Cover for the motor and root joint of a robot thumb. Customers see and touch it. 200 a year, and no moulds.

Datum: the root hinge, across y; x along the thumb, z toward its back, in mm.
- Inside is a metal frame, 23 wide, with its back at z 28. It has an M2 thread at x 52.5 on the mid-plane; the screw's head is 3.8 wide and 2 high.
- From x 58 the visible metal segment begins: 23 wide, z 5.8 to 29.2.
- A lid closes one side, with its edge at y -3.7.
- At the root a carrier 18.8 wide and two bars, out to y ±9.2, enter from the palm side and move through 40°.
- The palm's edge leaves no room below z 4 from x 11 to 20.

The cover must come off sideways, to reach a plug and the hinge pins.

A curved shell with openings on two sides, at 200 a year, suits printing in PA12 powder, followed by paint. Walls are 1.5 mm, but 0.9 mm along the elbow's rounded edge, where the frame's corner is let in.

With the lid on it is 28.4 mm wide, which leaves 1.2 mm between wall and metal frame. It ends at x 63 in a chamfer round the visible segment, with 0.3 mm of clearance there. The chamfer is 1.4 mm across, which leaves a rim 1 mm thick on the flank and 1.1 mm on the palm side. At 2.1 mm across, the rim would be only 0.3 mm and 0.4 mm, too thin to print soundly in powder and to be handled. The lid's designer is asked for the same 1.4 mm, so that the chamfer runs on across the seam and the lid's rim is as thick.

Its edge lies at y -3.6, beside the middle. That keeps the 6.6 mm screw boss whole in this piece, so one screw holds it, and it slides off sideways. The head sits in a 4.4 mm recess, 0.5 mm below the surface.

The palm side is drawn in toward the root: its floor rises from z 3 at x 44 to z 6.3 at x 17.5, clear of the palm's edge. Up to x 21.5 the floor is open as far as the side wall, so carrier and bars can move. The back turns down over the root in a large elbow, and a lobe on the side covers one end of the hinge pin.

The part in CadQuery (millimetres):

```python
"""Thumb cover."""

import math
import cadquery as cq

CROWN_R = 26
SLEEVE_SECTION = (23, 5.8, 29.2, 8, 7)
SPINE_TOP = 28
CHEEK_EDGE = 11
THUMB_COVER = (28.4, 3, 33.5, 8)  # width, pad side, back, corner
THUMB_COVER_END, THUMB_COVER_WALL, THUMB_COVER_SPLIT, LOBE_R, ELBOW = 63, 1.5, -3.6, 8.5, (19.5, 15)
THUMB_COVER_CHAMFER = (3.5, 1.4)  # along the thumb, and across; it leaves a rim of 1 mm
THROAT, NECK, NECK_END = (11, 4.8), (17.5, 6.3), 44  # the pad side is drawn in toward the root, and clears the palm at every swing
THUMB_BACK_SCREW_X = 52.5
M2_CLEAR = 2.4


def belt(workplane, *discs):
    """The outline of a belt round discs (x, y, r), taken anticlockwise. r < 0 is an inside corner, no r a sharp one."""
    discs = [(d[0], d[1], d[2] if len(d) > 2 else 0) for d in discs]
    # The direction of each straight run's outward normal
    normals = [
        math.atan2(yb - ya, xb - xa) - math.acos((ra - rb) / math.hypot(xb - xa, yb - ya))
        for (xa, ya, ra), (xb, yb, rb) in zip(discs, discs[1:] + discs[:1])
    ]

    def rim(disc, angle):
        x, y, r = disc
        return x + r * math.cos(angle), y + r * math.sin(angle)

    outline = workplane.moveTo(*rim(discs[0], normals[-1]))
    for k, disc in enumerate(discs):
        before, after, r = normals[k - 1], normals[k], disc[2]
        if r:
            sweep = math.copysign(math.copysign(1, r) * (after - before) % math.tau, r)
            outline = outline.threePointArc(rim(disc, before + sweep / 2), rim(disc, after))
        if k < len(discs) - 1:
            outline = outline.lineTo(*rim(discs[k + 1], after))
    return outline.close()


def strip(x0, x1, width, r=0.0, y=0.0):
    """The discs of a rectangle with rounded corners."""
    return [(x0 + r, y - width / 2 + r, r), (x1 - r, y - width / 2 + r, r), (x1 - r, y + width / 2 - r, r), (x0 + r, y + width / 2 - r, r)]


def across(width, *discs):
    """Extrudes a side view (x, z) to a width."""
    return belt(cq.Workplane("XZ", origin=(0, width / 2, 0)), *discs).extrude(width)


def limb_section(workplane, width, bottom, top, r_top, r_bottom):
    """A phalanx across its length, (y, z): flat flanks and a crowned back."""
    half = width / 2
    y = half - r_top
    z = top - CROWN_R + math.sqrt((CROWN_R - r_top) ** 2 - y ** 2)
    edge = y * CROWN_R / (CROWN_R - r_top), top - CROWN_R + (z - top + CROWN_R) * CROWN_R / (CROWN_R - r_top)
    return (
        workplane.moveTo(r_bottom - half, bottom)
        .lineTo(half - r_bottom, bottom)
        .tangentArcPoint((half, bottom + r_bottom), relative=False)
        .lineTo(half, z)
        .tangentArcPoint(edge, relative=False)
        .threePointArc((0, top), (-edge[0], edge[1]))
        .tangentArcPoint((-half, z), relative=False)
        .lineTo(-half, bottom + r_bottom)
        .tangentArcPoint((r_bottom - half, bottom), relative=False)
        .close()
    )


def thumb_cover_body(inset, end):
    width, bottom, top, r = THUMB_COVER
    half, elbow = width / 2 - inset, (ELBOW[0], top - ELBOW[1], ELBOW[1] - inset + 0.01)
    body = (
        across(2 * half + 0.02, (-11, -15, 6 - inset), (80, -40), (80, top - inset + 0.01), elbow)
        .edges()
        .filter(lambda e: abs(abs(e.Center().y) - half - 0.01) < 1e-3 and e.Center().x < 70 and e.Center().z > -10)
        .fillet(5 - inset)
    )
    body = body.intersect(
        across(40, (0, 0, LOBE_R - inset + 4 * bool(inset)), THROAT, (NECK[0], THROAT[1]), (NECK[0], bottom + inset), (end, bottom + inset), (end, top + 5), (-12, top + 5))
    )
    body = body.intersect(
        belt(cq.Workplane("YZ", origin=(-20, 0, 0)), (-half, -20), (half, -20), (half - r + inset, top - r, r - inset), (r - inset - half, top - r, r - inset)).extrude(90)
    )
    # The pad side is rounded from the neck onward
    for start in ((NECK[0], bottom), NECK):
        plane = cq.Plane(origin=(start[0], 0, start[1]), xDir=(0, 1, 0), normal=(NECK_END - start[0], 0, bottom - start[1]))
        section = cq.Workplane(plane).workplane(offset=-inset)
        inside = belt(section, *strip(-half, half, 40, r - inset, inset + 20)).extrude(60 + inset)
        outside = belt(section, *strip(-20, 20, 2 * r)).extrude(60 + inset).cut(inside)
        body = body.cut(outside)
    return body


def thumb_cover_whole():
    width, bottom, top, r = THUMB_COVER
    wall, cheek = THUMB_COVER_WALL, SLEEVE_SECTION[0] / 2
    along, inward = THUMB_COVER_CHAMFER
    # The chamfered end is a tapered tip
    tip = belt(
        cq.Workplane("YZ", origin=(THUMB_COVER_END - along, 0, 0)),
        *strip(-width / 2, width / 2, top - bottom, r, (top + bottom) / 2),
    ).extrude(along, taper=math.degrees(math.atan2(inward, along)))
    cover = thumb_cover_body(0, THUMB_COVER_END - along).union(tip)
    cover = cover.cut(thumb_cover_body(wall, THUMB_COVER_END - 2 * wall))
    cover = cover.cut(
        limb_section(cq.Workplane("YZ", origin=(50, 0, 0)), 2 * cheek + 0.6, SLEEVE_SECTION[1] - 0.3, SLEEVE_SECTION[2] + 0.35, 8.3, 7.3).extrude(20)
    )
    cover = cover.cut(across(2 * cheek + 0.5, (0, 0, 5.8), (30, 10), (30, SPINE_TOP), (13, SPINE_TOP - 5, 5.3)))
    # Open toward the palm, for the carrier
    cover = cover.cut(
        across(2 * cheek + 1, (-15, 8), (-15, -15), (NECK[0] + 4, -15), (NECK[0] + 4, CHEEK_EDGE + 1), (8, CHEEK_EDGE + 1), (5, 8))
    )
    # Screw seat
    cover = cover.union(cq.Workplane("XY", origin=(THUMB_BACK_SCREW_X, 0, SPINE_TOP)).circle(3.3).extrude(top - 1 - SPINE_TOP))
    cover = cover.cut(cq.Workplane("XY", origin=(THUMB_BACK_SCREW_X, 0, 20)).circle(M2_CLEAR / 2).extrude(20))
    cover = cover.cut(cq.Workplane("XY", origin=(THUMB_BACK_SCREW_X, 0, SPINE_TOP + 3)).circle(4.4 / 2).extrude(20))
    return cover


result = thumb_cover_whole().intersect(
    cq.Workplane("XY").box(110, 30, 100).translate((25, THUMB_COVER_SPLIT + 15, 0))
)
```
